- A fixed plate to which a harrow's rake lever is locked, anywhere within 15° either side of upright. It must also stop the lever at both ends.
- Datum: the lever's pivot axis.
- It stands on the side of a 30 mm square tube with 4 mm corner radii, whose underside is 25 mm above the axis.
- The lever lies flat against the plate. An M12 bolt passes through the plate into the lever at 140 mm radius, with a 24 mm washer under its head.
- A second M12 screw end sticks 6 mm out of the lever toward the plate, at 90 mm radius, and swings with it.
- Load: 4.3 kN at the bolt, along its arc.
- Wet soil and dust; 40 a year.

The plate has to be flat, with an accurate curved slot, so 8 mm S235 is laser-cut and powder coated.

The slot is 13.5 mm wide at 140 mm radius. Its centres end at 14.7° each way: the bolt then has 0.75 mm left, and touches at 15°. The slot's ends are thus the stops, with no extra parts. Above it 18 mm of metal remains.

Lower down, the swinging screw end would foul the plate. A second opening, 72 mm long and 22 mm high, gives it room: at 90 mm radius it moves 23 mm to each side. About 20 mm of plate stays at each end of this opening to carry the load down.

The foot is 100 mm wide and starts 29 mm above the axis, where the tube's rounded corner ends and its flat side begins. The weld then has full contact.

The part in build123d (millimetres):

```python
"""Quadrant. On the square tube's side, about the lever's pivot. The ends of its slot stop the clamp bolt; the lever's second screw end has room in the opening below."""

from math import atan2, cos, degrees, hypot, radians, sin
from build123d import *

CLEAR = {3: 3.4, 4: 4.5, 5: 5.5, 6: 6.6, 8: 9, 10: 11, 12: 13.5, 16: 17.5}  # ISO 273 clearance holes
TINE_BAR_DROP = 25
RAKE_RANGE = 15
CRANK_R = 90
QUADRANT_R = 140
LUG_T = 8
CUT = Mode.SUBTRACT


def across(axis, at):
    """The sketch plane square to an axis. Its coordinates are (y, z), (x, z) or (x, y)."""
    return {"x": Plane.YZ.offset(at), "y": Plane.XZ.offset(-at), "z": Plane.XY.offset(at)}[axis]


def prism(sketch, axis, start, end, mode=Mode.ADD, frame=Location()):
    """Extrudes a sketch along an axis of the frame."""
    way = (frame * Pos(*(int(axis == name) for name in "xyz"))).position - frame.position
    extrude(frame * (across(axis, min(start, end)) * sketch), abs(end - start), dir=way, mode=mode)


def outline(*points):
    """A closed outline through (a, b) or (a, b, corner radius)."""
    with BuildSketch() as sketch:
        with BuildLine():
            Polyline(*[point[:2] for point in points], close=True)
        make_face()
        for a, b, radius in (point for point in points if len(point) == 3 and point[2]):
            fillet(sketch.vertices().sort_by_distance((a, b, 0))[0], radius)
    return sketch.sketch


def slot(start, end, width):
    with BuildSketch() as sketch:
        with Locations(((start[0] + end[0]) / 2, (start[1] + end[1]) / 2)):
            SlotCenterToCenter(hypot(end[0] - start[0], end[1] - start[1]), width, degrees(atan2(end[1] - start[1], end[0] - start[0])))
    return sketch.sketch


def circle_of(count, diameter, start=0, centre=(0, 0)):
    return [(centre[0] + diameter / 2 * cos(radians(start + 360 * k / count)), centre[1] + diameter / 2 * sin(radians(start + 360 * k / count))) for k in range(count)]


def pair(pitch, centre=(0, 0), angle=0):
    return circle_of(2, pitch, angle, centre)


foot, top, sweep = TINE_BAR_DROP + 4, QUADRANT_R + 25, RAKE_RANGE - degrees((CLEAR[12] - 12) / 2 / QUADRANT_R)
with BuildSketch() as way:
    SlotArc(CenterArc((0, 0), QUADRANT_R, 90 - sweep, 2 * sweep), CLEAR[12])
with BuildPart() as part:
    prism(outline((-50, foot, 4), (50, foot, 4), (65, top, 25), (-65, top, 25)), "x", 0, LUG_T)
    prism(way.sketch, "x", 0, LUG_T, CUT)
    prism(slot(*pair(50, (0, CRANK_R - 2)), 22), "x", 0, LUG_T, CUT)

result = part.part
```
